This slide joins a microscope's stage bracket, in front, to the focus rack behind it. With the arm's front face as depth zero, the pinion axis as height zero and the slide 4 mm above its lowest position, the arm offers a greased 60 degree dovetail groove, 26 mm wide in front and 6.3 mm deep, with 2.2 mm of one flank kept for a gib; the base at -47.5 and a stop screw at +43.7 must allow 18.7 mm of travel, the 14 mm wide rack seats at depth 10.6 with M3 threads at -14 and +4, and the bracket, whose leg is at least 35 mm wide and runs on the arm's front face, has an M4 clearance hole at -37.5 and a blind M3 thread, hidden behind its shelf, at +21. From +29 to +35 the arm's pocket is 24 mm wide and 12 mm deep, a hand may press 30 N on the stage 155 mm ahead of the groove, and yearly need is 20,000.

Length is what steadies the stage. Between base and stop there are 91.2 mm, less 18.7 mm of travel, and the slide uses all the remaining 72.5 mm. The 30 x 155 = 4650 N mm from a leaning hand then becomes 64 N at each end.

The section is constant, so it is sawn from a 6061-T6 extrusion. Only the dovetail flanks are milled, the holes are drilled in a jig, and the piece is anodised. The dovetail is 23.8 mm wide at the front, which leaves the gib its 2.2 mm, and 6 mm deep, so it clears the groove's floor by 0.3 mm and bears on its flanks. These hold it only against a pull forward; a push back goes through the bracket's leg to the arm's front face. An 18 mm wide rib behind it reaches the rack's seat at 10.6 mm.

Two countersunk M3 screws hold the rack from the front. The bracket's lower screw goes into an M4 thread. Its upper one comes from behind, as the shelf blocks a driver in front; it is countersunk because, as the slide rises, it passes a place with only 1.4 mm free.

The part in FreeCAD (millimetres):

```python
"""Focus slider. The arm's front face is at x = 70 and the pinion axis at z = 112; x points back and z up."""

import FreeCAD as App
import Part
from FreeCAD import Vector
from math import radians, tan

FRONT = Vector(-1, 0, 0)
BACK = Vector(1, 0, 0)
SINK = {2: 4.5, 3: 6.7}  # countersinks for ISO 10642
GUIDE_X = 70
DOVETAIL = 60  # flank angle of the guide, which slides on grease
GIB_ROOM = 2.2
GUIDE_Y = 13
SLIDER_Z = (68.5, 141)
SLIDER_BACK = 80.6
RACK_Z = (92, 122)


def hole(at, along, d, depth, sink=None):
    """A drill from its mouth into the part, with a 90 degree countersink if given."""
    tool = Part.makeCylinder(d / 2, depth, at, along)
    if sink:
        tool = tool.fuse(Part.makeCone(sink / 2, d / 2, (sink - d) / 2, at, along))
    return tool


def flare(depth):
    return depth / tan(radians(DOVETAIL))


RACK_SCREWS = [hole(Vector(GUIDE_X, 0, z), BACK, 3.4, 12, SINK[3]) for z in (RACK_Z[0] + 6, RACK_Z[1] - 6)]
LEG_LOW = 74.5
LEG_HIGH = 133
SLIDER_HOLES = RACK_SCREWS + [
    hole(Vector(GUIDE_X, 0, LEG_LOW), BACK, 4, 12),  # M4 thread
    hole(Vector(SLIDER_BACK, 0, LEG_HIGH), FRONT, 3.4, 12, SINK[3]),
]
SLIDER_Y = (-GUIDE_Y, GUIDE_Y - GIB_ROOM)
WIDE_Y = (SLIDER_Y[0] - flare(5.4), SLIDER_Y[1] + flare(5.4))
SLIDER = [
    (GUIDE_X, SLIDER_Y[0]),
    (GUIDE_X + 5.4, WIDE_Y[0]),
    (GUIDE_X + 6, WIDE_Y[0]),
    (GUIDE_X + 6, -9),
    (SLIDER_BACK, -9),
    (SLIDER_BACK, 9),
    (GUIDE_X + 6, 9),
    (GUIDE_X + 6, WIDE_Y[1]),
    (GUIDE_X + 5.4, WIDE_Y[1]),
    (GUIDE_X, SLIDER_Y[1]),
]

outline = Part.makePolygon([Vector(x, y, SLIDER_Z[0]) for x, y in SLIDER + SLIDER[:1]])
slider = Part.Face(outline).extrude(Vector(0, 0, SLIDER_Z[1] - SLIDER_Z[0]))
for tool in SLIDER_HOLES:
    slider = slider.cut(tool)

result = slider
Part.show(result)
```
